- Sits on the nose of a welder's work spindle and carries either a welding fixture or a K11-100 chuck.
- Spindle nose: 48 across, bore 20, four M6 threads on a 34 circle.
- Chuck and fixture both centre on a 72 mm register, up to 3 deep.
- The chuck is bolted from behind with three M8 on an 84 circle. The fixture is bolted from the front with three M8 on the same circle.
- Torque: 40 N m, 60 at peak, at up to 9 rpm, with a 25 kg workpiece. Welding current of 200 A passes through it.
- The bore must stay open.
- 60 a year.

Concentricity comes first, so it is a turned part in C45: a disc 98 across and 12 thick, with a raised 71.95 register 3 high. A recess 48.05 across and 2 deep centres it on the nose, and the screws only clamp.

Chuck and fixture want opposite holes on one circle. I set three 9 mm clearance holes midway between three M8 threads, 60 degrees apart, so neither has to give way.

The four M6 heads must not foul what is mounted in front. Metal there is 13 thick; a 7 deep counterbore hides the 6 mm head and leaves 6 to clamp. Even without friction, 60 / (0.017 × 4) is only 0.9 kN of shear per screw.

The bare, oiled faces pass the welding current. Paint there would block it.

The model, in FreeCAD:

```python
"""Faceplate."""

import math
import FreeCAD as App
import Part
from FreeCAD import Vector

UP = Vector(0, 0, 1)
DOWN = Vector(0, 0, -1)
CLEAR = {3: 3.4, 4: 4.5, 5: 5.5, 6: 6.6, 8: 9, 10: 11}
SINK_D = {4: 8, 5: 10, 6: 11, 8: 15, 10: 18}
LEAD_IN = 0.5
PILOT_PLAY = 0.05
DECK_GRIP = 6
NOSE_D = 48
SPINDLE_BORE = 20
FACE_D = 98
FACE_T = 12
FACE_RECESS = 2
NOSE_CIRCLE = 34
REGISTER_D, REGISTER_L, CHUCK_CIRCLE = 72, 3, 84  # takes a K11-100 chuck, on three M8 x 25 hexagon bolts from behind


def circle(d, count, start):
    return [(d / 2 * math.cos(a), d / 2 * math.sin(a)) for a in (math.radians(start + 360 * k / count) for k in range(count))]


NOSE_SCREWS = circle(NOSE_CIRCLE, 4, 45)
FIXTURE_BOLTS, CHUCK_BOLTS = circle(CHUCK_CIRCLE, 3, 90), circle(CHUCK_CIRCLE, 3, 30)


def drilled(body, d, depth, at, way=DOWN):
    return body.cut(Part.makeCylinder(d / 2, depth, at, way))


def seat(body, d, depth, at, way):
    """A bore with a lead-in."""
    body = drilled(body, d, depth, at, way)
    return body.cut(Part.makeCone(d / 2 + LEAD_IN, d / 2, LEAD_IN, at, way))


def counterbored(body, d, through, grip, at):
    body = drilled(body, CLEAR[d], through, at)
    return drilled(body, SINK_D[d], through - grip, at)


body = Part.makeCylinder(FACE_D / 2, FACE_T, Vector(0, 0, -FACE_T))
body = body.fuse(Part.makeCylinder((REGISTER_D - PILOT_PLAY) / 2, REGISTER_L)).removeSplitter()
body = body.makeChamfer(LEAD_IN, [e for e in body.Edges if abs(e.CenterOfMass.z - REGISTER_L) < 1e-4])
body = drilled(body, SPINDLE_BORE, REGISTER_L + FACE_T, Vector(0, 0, REGISTER_L))
body = seat(body, NOSE_D + PILOT_PLAY, FACE_RECESS, Vector(0, 0, -FACE_T), UP)
for x, y in NOSE_SCREWS:
    body = counterbored(body, 6, REGISTER_L + FACE_T - FACE_RECESS, DECK_GRIP, Vector(x, y, REGISTER_L))
for x, y in FIXTURE_BOLTS:
    body = drilled(body, 8, FACE_T, Vector(x, y, 0))
for x, y in CHUCK_BOLTS:
    body = drilled(body, CLEAR[8], FACE_T, Vector(x, y, 0))

result = body.removeSplitter()
Part.show(result)
```
